This piece is the foot of a small solar spinning toy, and later a building plate in a construction range.

- An upright steel shaft presses into it within 3 mm of the middle. The shaft's foot is knurled, 2.1 mm over the crests and 1.9 mm over the roots, for 1.7 mm of its length, and ends flush with the underside.
- Plain 2.00 mm shafts of the range must also push into any hole. The range's hole pitch is 5 mm.
- The upper face stays flat, with no bosses.
- Shaft and turning parts weigh 20 g together. Running, they rock the toy with up to 1.5 N mm; it must not tip.
- Mass: at most 20 g. Longest side: at most 100 mm.
- The mould opens straight, without side cores.
- Dry use in sun, up to 50 °C.
- 50,000 a year.

Tipping sets the outline. At 90 x 75 x 2 mm the plate weighs about 9 g, so the toy's 0.29 N acts 37.5 mm from the nearest edge and resists 11 N mm, against 1.5.

The holes are 1.9 mm, which makes a 2.00 mm shaft 0.1 mm tight. The knurl's crests stretch the hole by a tenth. Polypropylene yields to that, where polystyrene would crack.

The holes lie on a 5 mm grid with a second grid between, 476 in all, and the nearest neighbours keep 1.6 mm of wall. None falls on the middle itself, so one 2.5 mm from it takes the shaft. I leave out countersinks, since they would shorten a seat that is only 2 mm deep.

There are four windows of 10 x 5 mm, and holes that would break into them are omitted.

It is injection moulded, with a core pin for each hole. The sides have 1 degree of draft and the upper rim is rounded by 0.3 mm. A flat gate low on one edge keeps the underside level.

The model, in CadQuery:

```python
"""Base plate."""

import cadquery as cq

GRID = 5  # hole pitch of all kit pieces
DRAFT = 1
BASE_L, BASE_W, BASE_T = 90, 75, 2
BASE_CORNER, BASE_EDGE = 1, 0.3
BASE_HOLE_D = 1.9  # press fit on the kit's 2 mm shaft; no countersink, which would shorten the seat
BASE_COLUMNS, BASE_ROWS = 18, 15  # a second grid lies between these holes
WINDOW_L, WINDOW_W, WINDOW_CORNER = 10, 5, 1
WINDOW_PITCH = (50, 60)


def base_blank():
    """The plate without its holes."""
    outline = cq.Sketch().rect(BASE_L, BASE_W).vertices().fillet(BASE_CORNER).reset()
    return (
        cq.Workplane("XY")
        .placeSketch(outline)
        .extrude(BASE_T, taper=DRAFT)
        .faces(">Z")
        .edges()
        .fillet(BASE_EDGE)
    )


def grid_points(columns, rows):
    return [
        ((i - (columns - 1) / 2) * GRID, (j - (rows - 1) / 2) * GRID)
        for i in range(columns)
        for j in range(rows)
    ]


def clear_of_windows(hole):
    x, y = hole
    return (
        abs(abs(x) - WINDOW_PITCH[0] / 2) > (WINDOW_L + BASE_HOLE_D) / 2
        or abs(abs(y) - WINDOW_PITCH[1] / 2) > (WINDOW_W + BASE_HOLE_D) / 2
    )


grids = grid_points(BASE_COLUMNS, BASE_ROWS) + grid_points(BASE_COLUMNS - 1, BASE_ROWS - 1)

windows = (
    cq.Workplane("XY")
    .rarray(*WINDOW_PITCH, 2, 2)
    .rect(WINDOW_L, WINDOW_W)
    .extrude(BASE_T)
    .edges("|Z")
    .fillet(WINDOW_CORNER)
)
holes = (
    cq.Workplane("XY")
    .pushPoints(list(filter(clear_of_windows, grids)))
    .circle(BASE_HOLE_D / 2)
    .extrude(BASE_T)
)

result = base_blank().cut(windows).cut(holes)
```
